Design the piece that closes the rear end of an open ball bushing, keeps its seal in place and stops the ball retainer from sliding out.

- Datum: the bushing's axis and mid-length.
- The sleeve's end has a seat of 11.8 mm radius, from a shoulder at 14.1 mm to the rim at 18 mm. End flush with the rim.
- Four windows in the seat, at 116, 44, −28 and −100° anticlockwise from the top, seen from the rear, are 2.9 mm wide and run from 14.3 to 16.1 mm.
- The retainer has a shoulder at 14.25 mm, to be held with 0.1 mm of play, and a spigot of 10.3 mm radius that ends at 15.8 mm.
- The seal has a 10.5 mm rim radius and needs 1.4 mm beyond the spigot. It pushes outward with about 1.3 N.
- Clear the 16 mm shaft, and a 72° wedge from the axis centred on 180°. Spigot and seal end 1 mm short of it.
- Pushed in by hand. −20 to 80 °C, greased.
- 50,000 a year.

A snap fit needs a resin that gives and recovers, so the cap is moulded in acetal. It is a C-shaped ring, 11.7 mm in radius, with an 8.8 mm bore that stays clear of the shaft.

Four ramped barbs, 2.5 mm wide, rise to 12.3 mm and drop into the windows. Their square backs stand at 16.1 mm and catch nearly 0.5 mm of the sleeve. The mould parts at these backs, so it needs no side cores; the outside has 0.5° of draft both ways from there.

The skirt starts at 14.35 mm. This gives the retainer its 0.1 mm, and leaves 0.25 mm to the sleeve's shoulder so that the barbs can pass their latching point.

A pocket of 10.6 mm radius takes spigot and seal. Its floor at 17.2 mm leaves a 0.8 mm end wall. The pocket stops 0.9 mm short of the opening, so a wall covers each end of the seal.

The model, in CadQuery:

```python
"""Rear cap."""

from math import radians, sin, tan
import cadquery as cq

length = 36
opening = 72  # degrees, for the shaft's support rail
draft = 0.5
play = 0.1  # a side, between mouldings
loop_angles = [116 - 72 * k for k in range(4)]
shoulder_x = 14.1
catch_x, catch_l, catch_w = 15.2, 1.8, 2.9
rail_t = 0.9
cap_r, cap_bore_r, cap_t, cap_corner = 11.7, 8.8, 0.8, 0.3
pocket_r = 10.6
hook_x = catch_x + catch_l / 2  # the barbs' backs, which the seal presses against the windows' edges
overtravel = 0.25  # between a latched cap and the sleeve's shoulder
skirt_x = shoulder_x + overtravel  # the caps' skirts locate the retainer
barb_h, barb_land = 0.6, 0.4
seal_x = length / 2 - cap_t


def lean(depth, angle=draft):
    return depth * tan(radians(angle))


def make_opening(margin=0):
    """The wedge under the axis that clears the support rail, wider by margin on both sides."""
    apex = margin / sin(radians(opening / 2))
    half_w = lean(length + apex, opening / 2)
    return (
        cq.Workplane("YZ")
        .polyline([(0, apex), (-half_w, -length), (half_w, -length)])
        .close()
        .extrude(length, both=True)
    )


end = length / 2
cap = (
    cq.Workplane("XY")
    .polyline([
        (skirt_x, cap_bore_r),
        (end, cap_bore_r),
        (end, cap_r - lean(end - hook_x)),
        (hook_x, cap_r),
        (skirt_x, cap_r - lean(hook_x - skirt_x)),
    ])
    .close()
    .revolve(360, (0, 0, 0), (1, 0, 0))
    .cut(make_opening())
)
cap = cap.edges("|X").edges("<Z").fillet(cap_corner)

# Pocket for the retainer's spigot and the seal
pocket = (
    cq.Workplane("YZ")
    .workplane(offset=skirt_x)
    .circle(pocket_r)
    .extrude(seal_x - skirt_x, taper=draft)
    .cut(make_opening(rail_t))
)
cap = cap.cut(pocket)

# Ramped barbs
foot, tip = cap_r - play, cap_r + barb_h
barb = (
    cq.Workplane("XZ")
    .polyline([(skirt_x, foot), (hook_x, foot), (hook_x, tip), (hook_x - barb_land, tip)])
    .close()
    .extrude(catch_w / 2 - 2 * play, both=True)
)
for angle in loop_angles:
    cap = cap.union(barb.rotate((0, 0, 0), (1, 0, 0), angle))

result = cap
```
